- Links a holding brake's friction disc to a motor shaft; the disc must slide freely along it.
- Torque: up to 10.2 N m, either way, mostly at standstill.
- Datum: a shoulder on the shaft, 26 mm across.
- Shaft seat: 21.98 mm, running 44 mm back from the datum to a bearing. A key 6 × 6 × 14 lies from 1 to 15 mm behind the datum and stands 2.5 mm proud.
- A circlip goes on directly behind the part, wherever it ends.
- Disc: 7.8 mm thick, 4.1 to 11.9 mm behind the datum when released; hexagon hole 36.1 mm across flats. It is pushed on from behind, after this part is on the shaft.
- Dry, inside a sealed motor.
- 1,500 a year.

The disc's hexagon hole decides the stock: C45 hexagon bar, 36 across flats, sawn to length. The drawn flats serve as they are and leave 0.05 a side for sliding. Milling six flats on round bar would only add work.

The hub is 16 long. That covers the key and gives the disc about 4 of guide on each side. Bore 22 suits the shaft seat, and a 6 mm keyway is broached right through. The key carries 10.2 N m / 11 mm = 927 N. On 8 mm of straight flank, 2.5 high, that is 46 MPa, low for C45. At least 4.2 of metal remain outside the keyway.

The hexagon's corners are chamfered at both ends, so the disc finds its way on from behind. The bore's edges are broken by 0.5. Blackening adds almost no thickness to the sliding faces.

The model, in build123d:

```python
"""Brake hub."""

from build123d import *

LEAD_IN = 0.5
KEY = 6
HUB_LENGTH = 16
HUB_FLATS = 36
HUB_BORE = 22
HUB_CORNERS = HUB_FLATS + 6
HUB_KEYWAY_TO = HUB_BORE / 2 + 2.8  # DIN 6885


def half_section(points, rounded=0):
    """Half of a turned shape from (diameter, z) corners, to revolve about Z."""
    with BuildSketch(Plane.XZ) as section:
        with BuildLine():
            Polyline([(d / 2, z) for d, z in points], close=True)
        make_face()
        if rounded:
            fillet(section.vertices(), rounded)
    return section.sketch


with BuildPart() as hub:
    with BuildSketch():
        RegularPolygon(HUB_FLATS / 2, 6, major_radius=False)
    extrude(amount=HUB_LENGTH)
    revolve(half_section([(HUB_BORE + 1, 0), (HUB_FLATS - 1, 0), (HUB_CORNERS, 2), (HUB_CORNERS, HUB_LENGTH - 2), (HUB_FLATS - 1, HUB_LENGTH), (HUB_BORE + 1, HUB_LENGTH),
                          (HUB_BORE, HUB_LENGTH - LEAD_IN), (HUB_BORE, LEAD_IN)]), Axis.Z, mode=Mode.INTERSECT)
    Box(HUB_KEYWAY_TO, KEY, HUB_LENGTH, align=(Align.MIN, Align.CENTER, Align.MIN), mode=Mode.SUBTRACT)

result = hub.part
```
